In a two-stage forklift mast each lift chain runs over a sheave at the top of the inner stage. This part carries that sheave's pin; 400 a year.

Millimetres from the pin's axis, x toward the forks, z up. The pin's spigot is 34.9 mm in diameter. The sheave is 130 in diameter, and both strands of its chain pull down 40 mm inboard of the hanger's middle, with 11.7 kN each at most. Two 10 mm keepers with M8 threads must stop the chain from jumping off.

A bridge plate lies above, its underside at z 80. The inner rail's rear flange spans x 1 to 21, just outboard. The lifting ram's lug meets the outboard face at z −170 to −130, x −83 to 1. The fixed mast's ties pass at x −90, and the carriage at x 38.

The hanger ties four things together: ram lug, rail, bridge and pin. A flat plate reaches them all, so it is laser cut from 20 mm S355 and welded in.

It is 115 mm wide at the pin, from x −80 to 35. That leaves 10 mm to the fixed ties and 3 to the passing carriage. It runs from the bridge's underside down to z −175, 5 mm below the ram's lug.

The chain pulls off to one side, which decides the thickness. 23.4 kN x 40 mm, over the 80 mm of width left beside the pin hole, gives 176 MPa in bending, and the pull itself adds 15.

The pin's hole is 35.2 mm. The keepers' threads lie at a radius of 73, so a 10 mm keeper stands 3 mm over the sheave's flanges. They are tapped after welding, from a jig on the pin.

The model, in build123d:

```python
"""Sheave hanger, drawn flat: the pin's axis is at x -155, y 1935, and the program's y is the height, z in the brief."""

import functools
import math
from build123d import *

def sin(angle):
    return math.sin(math.radians(angle))


def cos(angle):
    return math.cos(math.radians(angle))


MAST_TOP = 2050
RAIL_X = -80
RAIL_W = 148
RAIL_BACK = RAIL_X - RAIL_W / 2
TIE_T = 35
TIE_Z = (1630, MAST_TOP - TIE_T)
BRIDGE_BACK = -235
SHEAVE_X = -155
SHEAVE_Z = 1935
SHEAVE_D = 130
KEEPER, KEEPER_GAP, KEEPER_ANGLES = (10, 90), 3, (70, 140)  # a chain is five times as high as the gap over the flanges
PIN_D = 35
HANGER_T, HANGER_Z, HANGER_FRONT = 20, 1760, -120


def outline(points):
    """A polygon in the open sketch; a third number rounds that corner."""
    flat = [p[:2] for p in points]
    area = sum(a[0] * b[1] - b[0] * a[1] for a, b in zip(flat, flat[1:] + flat[:1]))
    face = Face(Wire.make_polygon(flat if area > 0 else flat[::-1]))
    for x, y, radius in (p for p in points if len(p) > 2):
        face = face.fillet_2d(radius, [face.vertices().sort_by_distance((x, y, 0))[0]])
    add(face)


def plate(points, thickness, z=0):
    with BuildSketch(Plane.XY.offset(z)) as sketch:
        outline(points)
    extrude(sketch.sketch, amount=thickness)


def holes(points, diameter):
    with Locations(*points):
        Hole(diameter / 2)


KEEPER_HOLES = [(SHEAVE_X + radius * cos(angle), SHEAVE_Z + radius * sin(angle)) for radius in [SHEAVE_D / 2 + KEEPER_GAP + KEEPER[0] / 2] for angle in KEEPER_ANGLES]


@functools.cache
def make_sheave_hanger():
    with BuildPart() as piece:
        plate([(BRIDGE_BACK, HANGER_Z), (RAIL_BACK, HANGER_Z), (HANGER_FRONT, HANGER_Z + 60, 10), (HANGER_FRONT, TIE_Z[1], 10), (BRIDGE_BACK, TIE_Z[1])], HANGER_T)
        holes([(SHEAVE_X, SHEAVE_Z)], PIN_D + 0.2)
        holes(KEEPER_HOLES, 8)
    return piece.part


result = make_sheave_hanger()
```
